- Carries the lift gearmotor at the head of a pallet wrapper's mast, an open steel C section with 200 mm between its side walls.
- Datum: the gearmotor's output axis, on the mast's centre line, 82 mm below the mast's top.
- Gearbox face on the front side: four M6 screws on a 64 mm square, 25 mm shaft through the middle.
- The sprocket's hub starts 11.6 mm behind the gearbox face; the chain runs 36 mm behind it.
- On the rear side, a sheet guard takes M4 screws at 52 mm to each side and 40 mm up and down, and a finger shield takes two more at 14 mm to each side, 47 mm below.
- Load: up to 2,500 N of chain pull, downward.
- 300 a year.

The pull of 2,500 N acts behind the plate, so it twists the plate as well as pushing it down. Welding both ends to the mast's walls takes care of both, and ties the walls together where the mast's front is cut away for the drive. The plate therefore fills the full 200 mm and is 140 mm high, ending 2 mm under the mast's top.

The hub leaves less than 11.6 mm for it. I take 8 mm S235, which keeps 3.6 mm of air. The chain is 32 mm from the plate's middle, so each side carries half of 2,500 x 0.032 = 80 N m. In a strip of 140 x 8 mm, less two screw holes, that is about 15 MPa of shear.

One laser cut makes the outline, the 42 mm shaft opening and the four 6.6 mm screw holes, and marks the centres of the six holes for the M4 screws. Those six are drawn at the thread's outside, 4 mm, and must not be cut so: they are drilled 3.3 mm, which is too small to laser reliably through 8 mm plate, and then tapped. The faces need no machining, since the chain tolerates the flatness of cut plate. It is coated with the mast.

CAD program (build123d, mm):

```python
"""Motor plate.

x runs across the mast from its centre line and y up from the floor, so the gearmotor's output axis lies at (0, 1880). The rear face is on z = 0, and the gearbox sits on z = 8.
"""

import math
from build123d import *

SIDES = (1, -1)  # left, right
MAST_HALF = 104
MAST_TOP = 1962
PLATE = 8
SHEET = 4
MAST_IN = MAST_HALF - SHEET
DRIVE_Z = 1880
MOTOR_PLATE_Y = 146
GEARBOX_SCREWS = [(s * 32, DRIVE_Z + t * 32) for s in SIDES for t in SIDES]
CHAIN_GUARD = (41, 60)
UPPER_GUARD = (MOTOR_PLATE_Y + PLATE, DRIVE_Z, DRIVE_Z - 60, MAST_TOP - 2)
CUT = Mode.SUBTRACT
CLEAR = {3: 3.4, 4: 4.5, 5: 5.5, 6: 6.6, 8: 9, 10: 11, 12: 13}  # clearance holes for screws


def outline(corners):
    """A closed wire through corners (x, y) or (x, y, radius)."""
    points, ends, edges = [Vector(c[0], c[1]) for c in corners], [], []
    for k, corner in enumerate(corners):
        p, r = points[k], corner[2] if len(corner) > 2 else 0
        a, b = (points[k - 1] - p).normalized(), (points[(k + 1) % len(points)] - p).normalized()
        half = math.acos(max(-1, min(1, a.dot(b)))) / 2
        reach = r / math.tan(half)
        ends.append((p + a * reach, p + (a + b).normalized() * (r / math.sin(half) - r) if r else None, p + b * reach))
    for (start, middle, end), following in zip(ends, ends[1:] + ends[:1]):
        if middle is not None:
            edges.append(Edge.make_three_point_arc(start, middle, end))
        if (following[0] - end).length > 1e-6:
            edges.append(Edge.make_line(end, following[0]))
    return Wire(edges)


def shape(corners):
    """The face inside such corners, looking up."""
    face = Face(outline(corners))
    return face if face.normal_at().Z > 0 else -face


def holes(d, points):
    """Round holes in the sketch at hand."""
    with Locations(*points):
        Circle(d / 2, mode=CUT)


def rectangle(x, y, radius=0):
    return [(x[0], y[0], radius), (x[1], y[0], radius), (x[1], y[1], radius), (x[0], y[1], radius)]


def chain_guard_screws(z):
    return [(s * (CHAIN_GUARD[1] - 8), z + t * 40) for s in SIDES for t in SIDES]


def shield_screws(guard):
    _, z, mouth, _ = guard
    return [(s * 14, mouth + math.copysign(13, z - mouth)) for s in SIDES]


with BuildPart() as plate:
    with BuildSketch():
        add(shape(rectangle((-MAST_IN, MAST_IN), UPPER_GUARD[2:])))
        holes(42, [(0, DRIVE_Z)])
        holes(CLEAR[6], GEARBOX_SCREWS)
        holes(4, chain_guard_screws(DRIVE_Z) + shield_screws(UPPER_GUARD))
    extrude(amount=PLATE)

result = plate.part
```
